This trim band closes the step where a pool column's shaft narrows to its neck, and must go on by hand after everything else is built. At the step the neck is 138 mm wide at the wall line, closes in at 12° a side and ends in a round nose 141 mm out; the shaft below is 4 mm larger all round, and the shoulder between them falls outward at 21°. The neck's 4 mm thick flanks either end 15 mm from the wall line or have an opening there, from 15 to 11 mm and 11 mm high, and the nose has a window 3.2 mm wide and 7.8 mm high just above the shoulder; the band carries no load, stands in sun and frost, and 42,000 are needed a year.

The band can reach the neck only from the front, so it is a U that is pushed on toward the wall. Its wall is 3.7 mm at the lower edge of the nose and thins to 2.2 mm at the top of the tails, because the draft of both faces is counted from one level just below the nose and the tails stand some 60 mm higher. The play on the neck grows likewise, from 0.25 mm at the nose to about 1 mm at the tails. The lower edge is almost flush with the shaft at the nose and lies 0.7 mm inside it at the tails. The underside follows the shoulder's 21° and the top falls at only 17°, so the band grows from about 10 mm high at the tails to 20 mm at the nose.

Two things hold it. A peg, 2.4 × 7 mm, enters the window in the nose and keeps the front from lifting. Each tail ends in a hook 1.6 to 1.8 mm thick, with a lip that reaches about 0.9 mm past the flank's edge. It is pressed inward until it clicks round the flank's edge, or through the opening, so one shape suits both kinds of flank. Polypropylene bends that far without harm. The band is injection-moulded with 0.7° draft.

The part in CadQuery (millimetres):

```python
"""Crown. Trim band on the shaft's shoulder, with a peg in front. Each tail is pressed inward until its hook clicks round the edge of the neck or of its window."""

from math import cos, radians, sin, tan
import cadquery as cq

DRAFT = 1
NECK = (69, 141)
FLANK = 12
UPRIGHT_T = 4
UPRIGHT_BACK = 15
CROWN_SLANT = 21
CROWN_H, CROWN_TOP_SLANT, CROWN_T, CROWN_DRAFT = 9, 17, 3.8, 0.7
CROWN_PLAY, CROWN_HOOK_T, CROWN_LIP, PEG = 0.2, 1.5, 0.8, (2.4, 7)


def nose_radius(half, reach):
    return (half * cos(radians(FLANK)) - reach * sin(radians(FLANK))) / (1 - sin(radians(FLANK)))


def dee(z, size, grow, back, tail=()):
    """The upright's outline at height z: two flanks that close in on a round nose. The tail's points follow each rear corner."""
    half, reach = size[0] + grow, size[1] + grow
    r = nose_radius(half, reach)
    x, y, rear = r * cos(radians(FLANK)), r - reach - r * sin(radians(FLANK)), half + back * tan(radians(FLANK))
    right = [(rear, back), *tail]
    left = [(-px, py) for px, py in reversed(right)]
    return (
        cq.Workplane("XY", origin=(0, 0, z))
        .moveTo(-x, y)
        .threePointArc((0, -reach), (x, y))
        .polyline(right + left, includeCurrent=True)
        .close()
    )


PEG_Z = -NECK[1] * tan(radians(CROWN_SLANT))

low, front = PEG_Z - 5, 2 * CROWN_PLAY - UPRIGHT_BACK
rise = CROWN_H - low
slope = rise * tan(radians(CROWN_DRAFT))
root = NECK[0] - UPRIGHT_BACK * tan(radians(FLANK)) - UPRIGHT_T - 2 * CROWN_PLAY
lip = [(root, front), (root - 0.6, -UPRIGHT_BACK - CROWN_LIP), (root - 1, -UPRIGHT_BACK - CROWN_LIP), (root - 3.2, front)]

# The opening narrows downward, all round the neck and the lips
top = dee(CROWN_H, NECK, CROWN_PLAY + slope, front, lip + [(lip[-1][0], 2 * UPRIGHT_BACK)]).val()
bottom = top.offset2D(-slope, "intersection")[0].translate(cq.Vector(0, 0, -rise))
opening = cq.Workplane(obj=cq.Solid.makeLoft([top, bottom], True))

peg = (
    cq.Workplane("XY", origin=(0, -NECK[1] - 1 + UPRIGHT_T, low))
    .rect(PEG[0], 2 * UPRIGHT_T)
    .extrude(PEG_Z + PEG[1] - low, taper=DRAFT)
)

# The space between the two slanted planes, which fall outward from the wall
far = NECK[1] + 10
between = (
    cq.Workplane("YZ")
    .polyline([
        (0, 0),
        (-far, -far * tan(radians(CROWN_SLANT))),
        (-far, CROWN_H - far * tan(radians(CROWN_TOP_SLANT))),
        (0, CROWN_H),
    ])
    .close()
    .extrude(2 * NECK[0], both=True)
)

crown = (
    dee(low, NECK, CROWN_PLAY + CROWN_T, front + CROWN_HOOK_T + slope)
    .extrude(rise, taper=CROWN_DRAFT)
    .cut(opening)
    .union(peg)
    .intersect(between)
)

result = crown
```
